- One piece that gives a toy spider robot four glowing yellow eyes.
- Datum: x forward, y left, z above the floor.
- It goes into a domed head from inside. The dome is centred at (47.5, 0, 33), with outer radius 20.5 and inner radius 18.9 mm.
- Inside the head, a button's boss about 6.4 mm across hangs from the dome at (48.2, 0) down to z = 48, and two screw bosses up to 4.9 mm across hang at (42.5, ±14) down to the board. The lens must clear all three.
- Large eye openings, in plan, have corners near (45.6, ±11), (53.8, ±4.8), (58.2, ±9), (50.6, ±16.8).
- Small ones have corners near (56.6, ±11.6), (63, ±5.8), (65, ±7.7), (59.7, ±14.3).
- Yellow lamps stand on a circuit board whose top is at z = 34, at (54.5, ±8.5) and (60, 0). The board is free at (47.2, ±15.4) and (61, ±3.6).
- A child's thumb will push on any eye, and no eye may go in.
- Indoor use, with drops. 60,000 a year.

The eyes must pass light and take a thumb, so clear yellow PC is the choice: tough, and coloured through. Moulding all four eyes on one cap gives one piece to fit and keeps their spacing right.

The cap has the dome's inner radius of 18.9 mm and is 1.3 mm thick, ending at z = 38.5 above the lamps. The eyes rise through the openings and stand 0.6 mm proud of the dome. A 0.4 mm dish in each leaves a raised rim that catches the light. The eyes are 0.04 mm a side larger than their openings, which holds the lens during assembly.

That grip would not stop a thumb. Four pegs, about 2 mm thick, therefore reach down to 0.25 mm above the board. A push closes this gap and then goes into the board, and the eyes stay in place.

CAD program (build123d, mm):

```python
"""Eye lens."""

import math
from functools import cache
from build123d import *

WALL = 1.6
DRAFT = 1
PLAY = 0.25  # gap between the pegs and the board
DOME_AT, DOME_R = (47.5, 0, 33), 20.5
EYES = [[(45.6, 11, 2.6), (53.8, 4.8, 2.4), (58.2, 9, 2.4), (50.6, 16.8, 3)],
        [(56.6, 11.6, 1.5), (63, 5.8, 1.2), (65, 7.7, 1.1), (59.7, 14.3, 1.6)]]
EYE_HIGH, EYE_DISH = 0.6, 0.4
LENS_FOOT, LENS_THICK = 38.5, 1.3
LENS_PEGS = [(47.2, 15.4), (61, 3.6)]  # they stand over the board, so that a finger cannot push the eyes in
BOARD_Z, BOARD_T = 32.4, 1.6


def slope(degrees):
    return math.tan(math.radians(degrees))


def both_sides(half):
    """A whole outline from its left half, front to rear."""
    return half + [(x, -y, r) for x, y, r in reversed(half) if y]


def other_side(corners):
    return [(x, -y, r) for x, y, r in reversed(corners)]


def closed(arcs):
    """A face from arcs (start, middle, end), or sharp corners, joined by straight lines."""
    edges = []
    for this, following in zip(arcs, arcs[1:] + arcs[:1]):
        if len(this) == 3:
            edges.append(Edge.make_three_point_arc(*this))
        edges.append(Edge.make_line(this[-1], following[0]))
    return Face(Wire(edges))


def rounded(corners, inset=0):
    """A polygon with rounded corners, moved inward by inset."""
    points, arcs = [Vector(x, y) for x, y, _ in corners], []
    for k, (_, _, r) in enumerate(corners):
        into, out = (points[k] - points[k - 1]).normalized(), (points[(k + 1) % len(points)] - points[k]).normalized()
        turn = math.atan2(into.cross(out).Z, into.dot(out))
        inward = Vector(0, 0, 1).cross(into + out).normalized()
        corner = points[k] + inward * (inset / math.cos(turn / 2))
        if not r:
            arcs.append([corner])
            continue
        r = max(r - inset * math.copysign(1, turn), 0.2)
        reach, rise = r * abs(math.tan(turn / 2)), r / math.cos(turn / 2) - r
        arcs.append([corner - into * reach, corner + inward * math.copysign(rise, turn), corner + out * reach])
    return closed(arcs)


def belt(circles, inset=0):
    """The outline of a belt round circles; a negative radius presses it in from outside."""
    circles = [(Vector(x, y), r - inset) for x, y, r in circles]
    if len(circles) == 1:
        return Face(Wire.make_circle(circles[0][1], Plane(circles[0][0])))
    normals = [math.atan2((b - a).Y, (b - a).X) - math.acos((r - s) / (b - a).length) for (a, r), (b, s) in zip(circles, circles[1:] + circles[:1])]
    arcs = []
    for k, (centre, r) in enumerate(circles):
        sweep = (normals[k] - normals[k - 1]) % math.copysign(math.tau, r)
        arcs.append([centre + Vector(math.cos(a), math.sin(a)) * r for a in (normals[k - 1] + sweep * t for t in (0, 0.5, 1))])
    return closed(arcs)


def drafted(outline, sizes, z0, z1, inset=0, draft=DRAFT, plane=Plane.XY):
    """A prism of that outline at z0, narrowing toward z1 by its draft."""
    ends = [(z0, inset), (z1, inset + abs(z1 - z0) * slope(draft))]
    return Solid.make_loft([plane.offset(z) * outline(sizes, i).outer_wire() for z, i in ends], ruled=True)


def pad(outline, sizes, z0, z1, inset=0, draft=DRAFT, plane=Plane.XY, mode=Mode.ADD):
    add(drafted(outline, sizes, z0, z1, inset, draft, plane), mode=mode)


def ball(centre, r):
    """A sphere whose seam and poles lie below and beside it."""
    return Solid.make_sphere(r, Plane(centre, (0, 0, -1), (0, 1, 0)))


def dome(below):
    return ball(DOME_AT, DOME_R - below)


def eye_cones(inset):
    return [drafted(rounded, sizes, DOME_AT[2] - 3, 58, inset - 0.2, 0.7) for eye in EYES for sizes in (eye, other_side(eye))]


@cache
def make_eye_lens():
    """Four dished eyes on a cap that seats inside the dome."""
    with BuildPart() as part:
        pad(rounded, both_sides([(69, 9, 0), (58, 20, 0), (45.6, 20, 0), (45.6, 9, 1), (52.6, 3.2, 1)]), LENS_FOOT, 56)
        add(dome(WALL), mode=Mode.INTERSECT)
        add([cone & dome(-EYE_HIGH) for cone in eye_cones(0)])
        add([drafted(rounded, sizes, 58, LENS_FOOT, inset, 0.7) - dome(EYE_DISH - EYE_HIGH)
             for eye, inset in zip(EYES, (1.2, 1.05)) for sizes in (eye, other_side(eye))], mode=Mode.SUBTRACT)
        add(dome(WALL + LENS_THICK), mode=Mode.SUBTRACT)
        split(bisect_by=Plane.XY.offset(LENS_FOOT))
        for x, y in LENS_PEGS:
            add([drafted(belt, [(x, side * y, 1.1)], 50, BOARD_Z + BOARD_T + PLAY, draft=0.5) & dome(WALL + 0.5) for side in (1, -1)])
    return part.part


result = make_eye_lens()
```
